Needed: a plain bearing for a slow tilt joint, 80 a year. A steel lug, 25 mm thick with a 36 mm H7 bore and an outside radius of 32 mm, swings through 96° on a fixed ground shaft of 29.95 mm.

Take the lug's inner face as datum. A fixed steel block stands 4.5 mm in front of that face, and the two must never rub on each other. The shaft delivers grease through a radial hole 12.5 mm inside the lug.

The worst load is 21 kN across the shaft, at a few degrees a second, several dozen swings a day. The joint works outdoors in rain and dust. About 0.1 mm of running play is wanted once everything is fitted.

At this load and speed the joint needs a greased plain bearing that tolerates dirt, and solid phosphor bronze suits that. The bush is turned; seat, shoulder and bore come from one chucking, so they run true to each other.

It fills the lug's 25 mm and adds a 4 mm flange. Less the chamfers, 28 mm bear on the shaft: 21 kN / (30 x 28 mm) = 25 MPa. The flange, 46 mm across, keeps the lug off the block and leaves 0.5 mm of side play.

The seat is 36.06 mm, a press fit of 0.06 mm in the lug, with a tapered lead-in at its far end. Pressing it in closes the bore by about 0.05 mm. It is therefore turned to 30.10 mm, which leaves 30.05 over the 29.95 mm shaft, the play asked for. Grease enters from the shaft, so the wall needs no hole.

CAD program (build123d, mm):

```python
"""Tilt bush."""

from build123d import *

TILT_SHAFT = 30
BUSH_D = 36
BUSH_FLANGE = 46
BUSH_FLANGE_T = 4
LUG_T = 25


def turned(profile):
    """Revolves (radius, z) points about Z."""
    with BuildSketch(Plane.XZ) as section:
        Polygon(*profile, align=None)
    revolve(section.sketch, Axis.Z)


BUSH_TIGHT = 0.06
BUSH_BORE = TILT_SHAFT + 0.1  # pressing the bush in closes it by 0.05

bore, r = BUSH_BORE / 2, (BUSH_D + BUSH_TIGHT) / 2
with BuildPart() as p:
    turned([(bore + 0.5, -BUSH_FLANGE_T), (BUSH_FLANGE / 2, -BUSH_FLANGE_T), (BUSH_FLANGE / 2, 0), (r, 0), (r, LUG_T - 1.5), (r - 0.5, LUG_T), (bore + 0.5, LUG_T), (bore, LUG_T - 0.5), (bore, 0.5 - BUSH_FLANGE_T)])

result = p.part
```
